Each lift motor of a drone sits on the end of a 25 mm carbon boom tube, and this part is the upper half of the clamp that joins them; a lower half closes it from below. The tube's axis crosses under the motor's, and the tube ends 42 mm from it. The motor has a 4 mm base with four M3 threads on a 25 mm circle, and three 3 mm leads that leave downward and must bend toward the boom at a radius of 9 mm. An oval nylon bush, 21 x 11 mm with a 0.4 mm wall, is bonded into the opening they pass through and keeps them off its metal edges. Between the halves lies a speed controller of 60 x 25 mm, centred 11 mm toward the boom, whose top is 8 mm above the tube's axis. Screws come up from the lower half 20.2 mm either side of the motor's axis, and 19.5 mm either side of the tube at 63 mm. Thrust peaks at 70 N and torque at 1.6 N m, outdoors, on 600 units a year.

With 70 N acting 57 mm from the middle of the tube's grip, the mount bends with 4 N m at full thrust, and the motor's axis must stay true. I mill it from aluminium 6061-T6 in two set-ups and anodise it.

It is a round head of 48 mm with a neck 30 mm wide, 15 mm high above the tube's axis. The neck's groove holds the last 30 mm of tube.

Under the motor a 33 mm pocket leaves a 2.3 mm plate. M3 x 6 screws from inside then reach 3.7 mm into the 4 mm base and no further. The controller's bay has its roof at 8.6 mm, 0.6 mm above the controller.

The leads' opening is 11 mm wide and runs on as a 21 mm slot away from the boom, which gives them room for their bend. Ears on the neck and the head's sides are tapped M3, so no nuts are needed.

The part in build123d (millimetres):

```python
"""Motor mount."""

import math
from build123d import *

BOOM_D = 25
POD_D, POD_HALF, POD_SPLIT, POD_NECK, POD_FILLET, POD_ROUND, POD_EDGE = 48, 15, 0.3, 72, 4, 10, 3
POD_EAR, POD_EAR_D, POD_EAR_TOP, POD_ROUND_END, POD_PILOT = (19.5, 63), 9, 5, 36, 3
POD_POCKET, POD_POCKET_R, POD_FLOOR, POD_SCREW_X = 33, 8, 12.7, 20.2
POD_WIRE = 10
POD_BAY, POD_BAY_R, POD_BAY_ROOF = (25.6, 63), 5, 8.6  # the controller lies along the pod and on into its neck
LIFT_SCREWS = 25
LIFT_OPENING = 11
LIFT_ESC_Y = 11
SIDES = (1, -1)  # left, right
Y = Vector(0, 1, 0)
Z = Vector(0, 0, 1)


def ring(d, count, start=0):
    return [(d / 2 * math.cos(a := math.radians(start + 360 * k / count)), d / 2 * math.sin(a)) for k in range(count)]


def slab(x0, x1, y0, y1, z0, z1):
    return Solid.make_box(x1 - x0, y1 - y0, z1 - z0, Plane((x0, y0, z0)))


def rod(d, start, along, length):
    return Solid.make_cylinder(d / 2, length, Plane(start, z_dir=along))


def pod_outline():
    with BuildSketch() as outline:
        Circle(POD_D / 2)
        Rectangle(2 * POD_HALF, POD_NECK, align=(Align.CENTER, Align.MIN))
        with Locations((0, POD_EAR[1])):
            SlotOverall(2 * POD_EAR[0] + POD_EAR_D, POD_EAR_D)
        fillet([v for v in outline.vertices() if abs(abs(v.X) - POD_HALF) < 0.01 and v.Y < POD_EAR[1] - POD_EAR_D], POD_FILLET)
        for side in SIDES:  # the ears blend into the neck
            with Locations((side * POD_HALF, POD_EAR[1])):
                Rectangle(2 * POD_FILLET, POD_EAR_D + 2 * POD_FILLET)
            with Locations(*[(side * (POD_HALF + POD_FILLET), POD_EAR[1] + k * (POD_EAR_D / 2 + POD_FILLET)) for k in SIDES]):
                Circle(POD_FILLET, mode=Mode.SUBTRACT)
    return outline.sketch


def pod_shoulder():
    """What is taken off each shoulder of the pod's neck to round it."""
    with BuildPart() as shoulder:
        with BuildSketch(Plane.XZ) as profile:
            with Locations((0, POD_EAR_TOP)):
                Rectangle(POD_PILOT + POD_ROUND, POD_ROUND + 1, align=(Align.MIN, Align.MIN))
            with Locations((POD_PILOT + POD_ROUND, POD_EAR_TOP)):
                Circle(POD_ROUND, mode=Mode.SUBTRACT)
        revolve(axis=Axis.Z)
        extrude([*profile.sketch.faces(), *mirror(profile.sketch, Plane.YZ, mode=Mode.PRIVATE).faces()], amount=POD_NECK, dir=Y)
    return shoulder.part


def pod_half(floor, bay_floor, groove_from, face=POD_SPLIT, edge=0):
    """Half of the clamp on a boom's end: motor axis z, the tube toward +y."""
    with BuildPart() as half:
        extrude(Pos(0, 0, face) * pod_outline(), amount=POD_HALF - face)
        if edge:
            fillet([e for e in half.edges().group_by(Axis.Z)[-1] if e.center().Y < POD_NECK - 0.1], edge)
        for side in SIDES:
            add(Pos(side * (POD_HALF + 10), POD_NECK - 10, POD_EAR_TOP) * slab(-10, 10, -20, 20, 0, 20), mode=Mode.SUBTRACT)
            add(Pos(side * (POD_HALF + POD_PILOT), POD_ROUND_END) * pod_shoulder(), mode=Mode.SUBTRACT)
        with BuildSketch(Plane.XY.offset(face)):
            RectangleRounded(POD_POCKET, POD_POCKET, POD_POCKET_R)
        extrude(amount=floor - face, mode=Mode.SUBTRACT)
        with BuildSketch(Plane.XY.offset(face)):
            with Locations((0, LIFT_ESC_Y)):
                RectangleRounded(*POD_BAY, POD_BAY_R)
        extrude(amount=bay_floor - face, mode=Mode.SUBTRACT)
        add(rod(BOOM_D, (0, groove_from, 0), Y, POD_NECK + 1), mode=Mode.SUBTRACT)
    return half.part


POD_EAR_SCREWS, POD_SCREWS, POD_TAP = [(side * POD_EAR[0], POD_EAR[1]) for side in SIDES], [(side * POD_SCREW_X, 0) for side in SIDES], 7
MOUNT_HOLES = [(3.4, ring(LIFT_SCREWS, 4, 45)), (LIFT_OPENING, [(0, 0)])]


def lead_slot(grow=0.0):
    with BuildSketch() as slot:
        with Locations((0, -POD_WIRE / 2)):
            SlotCenterToCenter(POD_WIRE, LIFT_OPENING + 2 * grow, rotation=90)
    return slot.sketch


with BuildPart() as mount:
    add(pod_half(POD_FLOOR, POD_BAY_ROOF, 0, edge=POD_EDGE))
    add([rod(3, (x, y, 0), Z, POD_HALF) for x, y in POD_EAR_SCREWS], mode=Mode.SUBTRACT)  # M3
    add([rod(3, (x, y, 0), Z, POD_TAP) for x, y in POD_SCREWS], mode=Mode.SUBTRACT)  # M3
    for d, places in MOUNT_HOLES:
        with Locations(*places):
            Hole(d / 2)
    extrude(lead_slot(), amount=POD_HALF, mode=Mode.SUBTRACT)

result = mount.part
```
